- Gives a valve box and its door a flat rim each, with a foam seal squeezed between the two.
- Box and door are both 520 mm wide and 410 mm high outside.
- Datum: the centre of that rectangle.
- The seal is 6 mm wide and runs 4 mm inside the outer edge. It presses with up to 14 kPa.
- Two quarter-turn latches have their axes 211 mm to one side, 147 mm above and 136 mm below the centre. Their cams reach 36 mm outward and pull on the box's rim from behind. Unlocked, the cams point up, and leave through the box's opening with the door.
- A panel 400 mm wide goes in through the finished opening; its edges are 160 mm below and 179 mm above the centre.
- Spray and drips outside. 100 pieces a year.

How wide should the rim be? The seal covers the outer 10 mm. The latch cams reach 247 mm from the centre, so the rim must come further in than that to be gripped. The panel's upper edge, at 179 mm, allows at most 26 mm, and the unlocked upper cam less than 22 mm.

A rim of 20 mm meets all four. The locked cams overlap it by 7 mm, and the panel passes with 6 mm to spare at the top. The opening is 480 by 370 mm, with 5 mm corners.

The upper cam, when it points up, reaches 147 + 36 = 183 mm above the centre. With a rim of 22 mm the opening's top edge would be level with that, and the cam could catch on the rim as the door opens. With 20 mm the edge is at 185 mm, and the cam passes with 2 mm to spare.

The seal's area is about 10,800 mm², so it pushes with 10,800 × 0.014 = 150 N. Spread round the rim, that is light work for 1.9 mm sheet that is welded along its outer edge.

It is laser-cut in one piece from DC01. Four mitred strips would put welds across the sealing face. The frame has no holes, and one shape serves box and door.

CAD program (CadQuery, mm):

```python
"""Door frame."""

import cadquery as cq

SHEET = 1.9
BOX_W = 520
BOX_H = 410
BOX_RIM = 20

opening = (
    cq.Workplane("YZ", origin=(-SHEET, 0, 0))
    .rect(BOX_W - 2 * BOX_RIM, BOX_H - 2 * BOX_RIM)
    .extrude(SHEET)
    .edges("|X")
    .fillet(5)
)

result = (
    cq.Workplane("YZ", origin=(-SHEET, 0, 0))
    .rect(BOX_W, BOX_H)
    .extrude(SHEET)
    .cut(opening)
)
```
